A camera carriage pulls itself along a fixed toothed belt, and this housing holds the motor, its 30 mm pulley and two smooth idlers (32 × 18, bore 5) that turn the belt up round the pulley. From the motor's axis, the 15 mm belt runs level with its back 39.6 mm below; the 10 mm carriage deck has its top 22 mm below and ends 48 mm to the left, with M5 threads at 59 mm and 5 mm locating pins at 68 mm, each 11 mm either side of the belt's centreline. The rear pin is a diamond pin with a 7 × 1 mm collar at the deck's top. In front, a tongue of the deck runs on to the right past the housing, from 22.5 mm before the belt's centreline, 0.5 mm clear of the 3 mm cover. The NEMA 23 motor (pilot 38.1, holes 47.14 square) seats 20 mm behind that centreline, a cover with a shaft bearing closes the front, and a rubber buffer with an M4 stud goes on the right end, 27 mm below the axis. The belt pulls with up to 160 N; sixty a year.

Motor, idlers and belt must keep their places under 160 N, so one block of 6061-T6 holds them all: 96 wide without its foot, 73 high and 39 deep.

The motor's own hole pattern places the idlers. Its lower holes lie 23.57 mm below the axis; adding the idler's 16 mm radius gives the belt's 39.6 mm. Those two screws therefore run on through the 6 mm rear wall as the idlers' axles. The upper two holes are tapped M5. A 38.2 mm bore centres the motor.

The cavity is open to the front, so belt and idlers can be fitted in view. It leaves 2 mm round the idlers and side walls of 6.4 mm, cut away at the bottom for the belt. Three M4 threads take the cover.

A 10 mm foot reaches over the deck, with two screw holes and two reamed holes for the pins. A round relief keeps the inner corner off the deck's edge. Below the foot, the left wall's outer face lies 47.5 mm from the axis, 0.5 mm clear of the deck's end, which leaves 5.9 of the wall's 6.4 mm. At 48 mm it would touch the deck's end over 2.2 mm of height: wall and pins would both set the housing's place, and a deck 0.1 mm too long would keep it off its pins. The cover's left edge lies 48 mm from the axis and touches the deck's end, so with the cover screwed on, a long deck can still keep the housing off its pins; the cover's designer is asked to set it back 0.5 mm too. The right wall is tapped for the buffer.

CAD program (CadQuery, mm):

```python
"""Drive housing. The motor's axis is the y axis."""

import cadquery as cq

SIDES = (-1, 1)
THREAD = {4: (0.7, 3.3, 4.5), 5: (0.8, 4.2, 5.5)}  # pitch, core, clear
LEAD_IN = 0.5
DOWEL, DOWEL_FIT = 5, 0.02  # ISO 2338; reamed so much under in the piece that keeps the pin, and over in its mate
DIAMOND_SINK = 8.4
NEMA_HOLES = 47.14
NEMA_PILOT = 38.1
DECK_Z = 1755
DECK_T = 10
DRIVE_X = 213
DRIVE_Z = 1787
DRIVE_Y = 20
DRIVE_WALL = 6
DRIVE_FRONT = -19
DRIVE_OUTLINE, DRIVE_FOOT = [(48, -43), (48, 3), (29, 30)], (-74, 10)
DRIVE_BOLTS, DRIVE_DOWELS = [(154, s * 11) for s in SIDES], [(145, s * 11) for s in SIDES]
DRIVE_COVER_SCREWS = [(-35, 2), (35, 2), (0, 25.5)]
IDLER_D = 32
BUFFER_Z = 1760
DECK_GAP = 0.5  # keeps the left wall off the deck's end, so that the wall leaves the housing's place to the pins
DECK_TOP = DECK_Z + DECK_T
IDLER_AT = NEMA_HOLES / 2
RAIL_BELT_Z = DRIVE_Z - IDLER_AT - IDLER_D / 2  # the belt's smooth back


def outline(y, depth, *corners):
    """A closed outline, extruded from y to the front; a third number rounds that corner."""
    body = cq.Workplane("XZ", origin=(0, y, 0)).polyline([corner[:2] for corner in corners]).close().extrude(depth)
    for x, z, *radius in corners:
        if radius:
            body = body.edges(cq.selectors.NearestToPointSelector((x, y - depth / 2, z))).fillet(radius[0])
    return body


def both_halves(*corners):
    """The corners of a right half, followed by their mirror images."""
    return [*corners, *[(-x, *rest) for x, *rest in reversed(corners)]]


def tapped(body, face, points, m, depth):
    """Blind threads, each with its core hole running on below."""
    pitch, core, _ = THREAD[m]
    body = body.copyWorkplane(face).pushPoints(points).hole(m, depth)
    return body.copyWorkplane(face).pushPoints(points).hole(core, depth + 3 * pitch)


def clearance(body, face, points, m, depth):
    _, _, clear = THREAD[m]
    return body.copyWorkplane(face).pushPoints(points).hole(clear, depth)


(reach, foot), deck, wide = DRIVE_FOOT, DECK_TOP - DRIVE_Z, DRIVE_OUTLINE[0][0]
right = [(*corner, 3) for corner in DRIVE_OUTLINE]
room, roof = IDLER_AT + IDLER_D / 2 + 2, IDLER_D / 2 + 2 - IDLER_AT
length = DRIVE_Y - DRIVE_FRONT

# faces that the holes start from
back = cq.Workplane("ZX", origin=(0, DRIVE_Y, 0))  # points are (z, x)
front = cq.Workplane("XZ", origin=(0, DRIVE_FRONT, 0))
foot_top = cq.Workplane("XY", origin=(0, 0, deck + foot))
foot_bottom = cq.Workplane("YX", origin=(0, 0, deck))  # points are (y, x)
right_wall = cq.Workplane("YZ", origin=(wide, 0, 0))

housing = outline(
    DRIVE_Y,
    length,
    *right,
    *[(-x, z, r) for x, z, r in right[:0:-1]],
    (-wide, deck + foot, 5.5),
    (reach, deck + foot, 2),
    (reach, deck),
    (DECK_GAP - wide, deck),
    (DECK_GAP - wide, right[0][1], 3),
)

# relief for the deck's edge
relief = cq.Workplane("XZ", origin=(0, DRIVE_Y, 0)).moveTo(-wide - 3.6, deck - 3.6).circle(5.5).extrude(length)
housing = housing.cut(relief)

# room for pulley, idlers and the belt's loop
inside = DRIVE_Y - DRIVE_WALL
belt_top = RAIL_BELT_Z - DRIVE_Z + 2.5
cavity = outline(inside, 2 * DRIVE_Y, *both_halves((room, -60), (room, roof, 12), (20, roof, 1), (20, 21, 16)))
belt_way = (
    cq.Workplane("XZ", origin=(0, inside, 0))
    .moveTo(0, (belt_top - 60) / 2)
    .rect(120, belt_top + 60)
    .extrude(2 * DRIVE_Y)
)
housing = housing.cut(cavity.union(belt_way))

# NEMA 23 face
pilot = NEMA_PILOT + 0.1
housing = housing.copyWorkplane(back).pushPoints([(0, 0)]).cskHole(pilot, pilot + 2 * LEAD_IN, 90, DRIVE_WALL)
housing = tapped(housing, back, [(IDLER_AT, s * IDLER_AT) for s in SIDES], 5, 13)
housing = housing.copyWorkplane(back).pushPoints([(-IDLER_AT, s * IDLER_AT) for s in SIDES]).hole(5.1, DRIVE_WALL)

housing = tapped(housing, front, DRIVE_COVER_SCREWS, 4, 9)
housing = clearance(housing, foot_top, [(x - DRIVE_X, y) for x, y in DRIVE_BOLTS], 5, foot)

# the mate's holes for a round pin and a diamond pin
for (x, y), mouth in zip(DRIVE_DOWELS, (DOWEL + 2 * LEAD_IN, DIAMOND_SINK)):
    housing = (
        housing.copyWorkplane(foot_bottom)
        .pushPoints([(y, x - DRIVE_X)])
        .cskHole(DOWEL + DOWEL_FIT, mouth, 90, foot)
    )

# the buffer's thread, through the right wall
housing = housing.copyWorkplane(right_wall).pushPoints([(0, BUFFER_Z - DRIVE_Z)]).hole(4, wide - room + 1)

result = housing
```
